Main plate of a bundling head, through which stalks pass. Datum: the bunch's axis; y right, z up, in mm.

- Frame posts: M3 at y ±172.5, z -102 and -78.
- Stalk sleeve, standing on the rear face: inside floor at z = -22, 52 wide, flanks at 68 degrees, open at the top. A lip under its floor, 51 wide and down to z = -24.5, passes through.
- Ring guide: M3 on radius 48.9, at 30 and 97 degrees either side of straight down.
- A ring gear of 72 teeth, module 2, meshes with two 18-tooth pinions, 60 degrees either side of straight down. The right one is on a 30 mm motor (12 boss, four M3 on 22). A toothed belt ties the two pinions together, and the left one moves to tension it. All gear teeth are thinned by 0.25 mm.
- Tape-knife servo: shaft (53, -92), case 40.4 x 20 with its right end 10.1 from the shaft; M4 at y 18.15 and 67.65, z -97 and -87.
- Its anvil: (111, -35), (117.3, -24.9).
- Channel walls: (±30.5, -72), (±30.5, -50).
- Belt bars: (±81, 29), (±115, 29).
- Anvil, channel walls and belt bars are held by 2.9 tapping screws.
- Home sensor M8x1: (-13.6, -64.1).
- Tooth force 28 N. 20 a year.

The ring, both pinions, the sensor and the tape knife must agree with one another, so they all mount on one plate. I cut it from 4 mm 6061-T6 by laser, which places every hole in one set-up. Threads and countersinks follow in a drill jig.

The gears set the main distance. 72 and 18 teeth at module 2 need 90 mm between centres, and I give 90.07. The left pinion's hole is a slot running straight away from the ring's centre, 1 mm either way. A slot running round the ring would keep the distance between centres, but not the mesh: the belt ties the pinions together, so each millimetre along it would put the left one's teeth a millimetre out of step with the ring's. The thinned teeth leave only 0.27 mm of play to either side, which would move the belt's centres by 0.14 mm, too little to tension it. Straight outward, the teeth stay in step, and 0.5 mm moves the belt's centres 0.43 mm apart and adds only 0.36 mm of play. The slot is short because the teeth also draw apart: 1 mm outward leaves 1.16 pairs in mesh on average, but 2.5 mm would leave only 0.51. Inward, the teeth bottom after 0.57 mm; the rest of that way only gives slack for fitting the belt, before the ring goes in. The motor's screws are countersunk, because its pinion runs close over them.

A notch open at the top lets the stalks through and the finished bundle out. The lower part spans 360 mm to reach both posts, and the upper part narrows to 244 mm. Further openings lighten the plate. It is painted black with the holes masked, so that the threads stay clean.

The model, in CadQuery:

```python
"""Ring plate. The program's x and y are the brief's y and z; its z runs rearward from the plate's front face."""

import math
import cadquery as cq

SIDES = (-1, 1)
CLEAR = {3: 3.4, 4: 4.5, 5: 5.5, 6: 6.2}
SUNK_HEAD = 6.72  # ISO 10642 M3
SMALL_MOTOR_BOSS = 12
SMALL_MOTOR_CIRCLE = 22
SERVO_L = 40.4
SERVO_W = 20
SERVO_AXIS = 10.1
SERVO_HOLES = [(x, y) for x in (-34.85, 14.65) for y in (-5, 5)]
BAR = 15
HALF = BAR / 2
FRAME_Y = 180
RAIL_Y = FRAME_Y - HALF
CROSS_BAR_SCREWS = [(81, 299), (115, 299)]
BUNCH_Z = 270
TROUGH = 68
SLEEVE_FLOOR = -22
RING_GAP_HALF = 27  # half the floor's width
RING_PLATE_T = 4
RING_PLATE_BOLTS = (-102, -78)
CHEEK_FEET = ((30.5, -72), (30.5, -50))
SLEEVE_T = 2.5
GUIDE_SCREWS_R = 48.9
GUIDE_FEET = (-97, -30, 30, 97)
PINIONS = (60, -60)
PINION_C = 156
PINION_SLOT = 2
PINION_R = PINION_C / math.sqrt(3)
HOME_R = 65.5
HOME_ANGLE = -12
CUTTER_AT = (53, -92)
CUTTER_PARKED = 58
ANVIL_FEET = [(79, -19), (91, -19)]


def cos(a):
    return math.cos(math.radians(a))


def sin(a):
    return math.sin(math.radians(a))


def tan(a):
    return math.tan(math.radians(a))


def round_bunch(r, angle):
    return r * sin(angle), -r * cos(angle)


def trough_line(half, floor, top):
    """From rim to rim, with the far side first."""
    rim = half + (top - floor) / tan(TROUGH)
    return [(rim, top), (half, floor), (-half, floor), (-rim, top)]


def circle_of(diameter, count, start=0):
    return [(diameter / 2 * cos(start + k * 360 / count), diameter / 2 * sin(start + k * 360 / count)) for k in range(count)]


DRIVE_PINION_AT, IDLE_PINION_AT = (round_bunch(PINION_R, a) for a in PINIONS)
GUIDE_SCREWS = [round_bunch(GUIDE_SCREWS_R, a) for a in GUIDE_FEET]
CHEEK_SCREWS = [(s * y, z) for s in SIDES for y, z in CHEEK_FEET]
BAR_SCREWS = [(s * y, z - BUNCH_Z) for s in SIDES for y, z in CROSS_BAR_SCREWS]
RING_MOTOR_HOLES = [(DRIVE_PINION_AT[0] + y, DRIVE_PINION_AT[1] + z) for y, z in circle_of(SMALL_MOTOR_CIRCLE, 4, 45)]
CUTTER_SERVO_HOLES = [(CUTTER_AT[0] + y, CUTTER_AT[1] + z) for y, z in SERVO_HOLES]
ANVIL_SCREWS = [(CUTTER_AT[0] + r * cos(CUTTER_PARKED) - t * sin(CUTTER_PARKED), CUTTER_AT[1] + r * sin(CUTTER_PARKED) + t * cos(CUTTER_PARKED)) for r, t in ANVIL_FEET]

low, arm, (side, top) = RING_PLATE_BOLTS[0] - 7, RING_PLATE_BOLTS[1] + 7, (v + 7 for v in BAR_SCREWS[-1])
corners = [(-FRAME_Y, low), (FRAME_Y, low), (FRAME_Y, arm), (126, arm), (126, -17), (104, -5), (side, top - 14), (side, top), (-side, top), (-side, top - 14), (-92, -15), (-92, arm), (-FRAME_Y, arm)]

ring_gap = (
    cq.Workplane("XY")
    .polyline(trough_line(RING_GAP_HALF, SLEEVE_FLOOR - SLEEVE_T - 0.5, 2 * top))
    .close()
    .extrude(RING_PLATE_T)
)
servo_window = (
    cq.Workplane("XY", origin=(CUTTER_AT[0] + SERVO_AXIS - SERVO_L / 2, CUTTER_AT[1], 0))
    .rect(SERVO_L + 0.6, SERVO_W + 0.6)
    .extrude(RING_PLATE_T)
    .edges("|Z")
    .fillet(0.5)
)

plate = (
    cq.Workplane("XY")
    .polyline(corners)
    .close()
    .extrude(RING_PLATE_T)
    .edges("|Z")
    .fillet(4)
    .cut(ring_gap)
    .cut(servo_window)
)
plate = (
    plate.copyWorkplane(cq.Workplane("XY", origin=(0, 0, RING_PLATE_T)))
    .pushPoints([(s * RAIL_Y, z) for s in SIDES for z in RING_PLATE_BOLTS])
    .hole(CLEAR[3])
    .pushPoints(CHEEK_SCREWS + ANVIL_SCREWS + BAR_SCREWS)
    .hole(3.2)
    .pushPoints([DRIVE_PINION_AT])
    .hole(SMALL_MOTOR_BOSS + 0.2)
    .pushPoints([IDLE_PINION_AT])
    .slot2D(PINION_SLOT + 5.2, 5.2, PINIONS[1] + 90)  # straight away from the ring's centre: it tensions the belt and keeps the teeth in step
    .cutThruAll()
    .pushPoints([(y, sum(RING_PLATE_BOLTS) / 2) for y in (-132, -76, 118)])
    .slot2D(48, 20)
    .cutThruAll()
    .pushPoints([(s * 76, 2) for s in SIDES])
    .hole(30)
    .pushPoints(GUIDE_SCREWS)
    .hole(3)
    .pushPoints(CUTTER_SERVO_HOLES)
    .hole(4)
    .pushPoints([round_bunch(HOME_R, HOME_ANGLE)])
    .hole(8)
    .pushPoints(RING_MOTOR_HOLES)
    .cskHole(CLEAR[3], SUNK_HEAD, 90)
)

result = plate
```
